- Upper member of a framed drawer front, between two uprights 273.5 mm apart and 15 mm thick.
- Datum: left end, upper edge, front face.
- Each upright has two 6 mm dowels standing out 15 mm, 15 and 35 mm below the datum and 7.5 mm behind the front face.
- Below it sits a 6 mm panel that carries the knob, also centred 7.5 mm behind the front face. The panel's upper edge lies 44.5 mm below the datum; it is glued in and runs 5.5 mm past both ends of this member.
- A 2 mm gap separates the upper edge from the cabinet's top.
- Load: a child hanging on the upper edge, 300 N at mid-length.
- Living-room use, wiped clean. 20,000 a year, for two drawers in each cabinet.

Hands grab this edge, so I size it for the child. Counting only the 44 mm above the groove, 300 N at the middle of 273.5 mm gives 20.5 N·m over 4,840 mm³, or 4.2 MPa. A 50 x 15 mm strip of MDF takes that.

The groove in the lower edge is 6.3 mm wide for the 6 mm panel, and 6 mm deep, which leaves 0.5 mm above the panel so that the joint can close. It runs right through, since the uprights hide both ends; that makes it one straight pass with no stops to set.

The lower dowel bore clears the groove by 6 mm. All end bores are 16 mm deep for 15 mm of dowel.

Bare MDF swells when it is wiped, so 0.1 mm oak foil seals the open edges. Like the paper on the faces, it is a finish and not drawn.

The part in FreeCAD (millimetres):

```python
"""Drawer top rail, centred on the origin: +X to the right, +Y up, +Z to the front."""

import FreeCAD as App
import Part
from FreeCAD import Vector

WIDTH = 800
BOARD, STRIP, PANEL = 15, 50, 6  # MDF faced with resin-treated grey oak paper
GROOVE = 6
PLAY = 0.3
INNER_W = WIDTH - 2 * BOARD
GAP = 2
BAY_W = (INNER_W - BOARD) / 2
DRAWER_W = BAY_W - 2 * GAP
DOWEL_PITCH = 20
DOWEL_BORE = (6, 16)


def groove(p, length, sheet):
    """A routed groove for a sheet."""
    width = sheet + PLAY
    return p.cut(
        Part.makeBox(
            length, GROOVE, width, Vector(-length / 2, -STRIP / 2, -width / 2)
        )
    )


def rail(length):
    p = Part.makeBox(
        length, STRIP, BOARD, Vector(-length / 2, -STRIP / 2, -BOARD / 2)
    )
    diameter, depth = DOWEL_BORE
    bores = []
    for end in (-1, 1):
        for y in (-DOWEL_PITCH / 2, DOWEL_PITCH / 2):
            bores.append(
                Part.makeCylinder(
                    diameter / 2,
                    depth,
                    Vector(end * length / 2, y, 0),
                    Vector(-end, 0, 0),
                )
            )
    return p.cut(bores)


result = groove(rail(DRAWER_W - 2 * STRIP), DRAWER_W, PANEL)
Part.show(result)
```
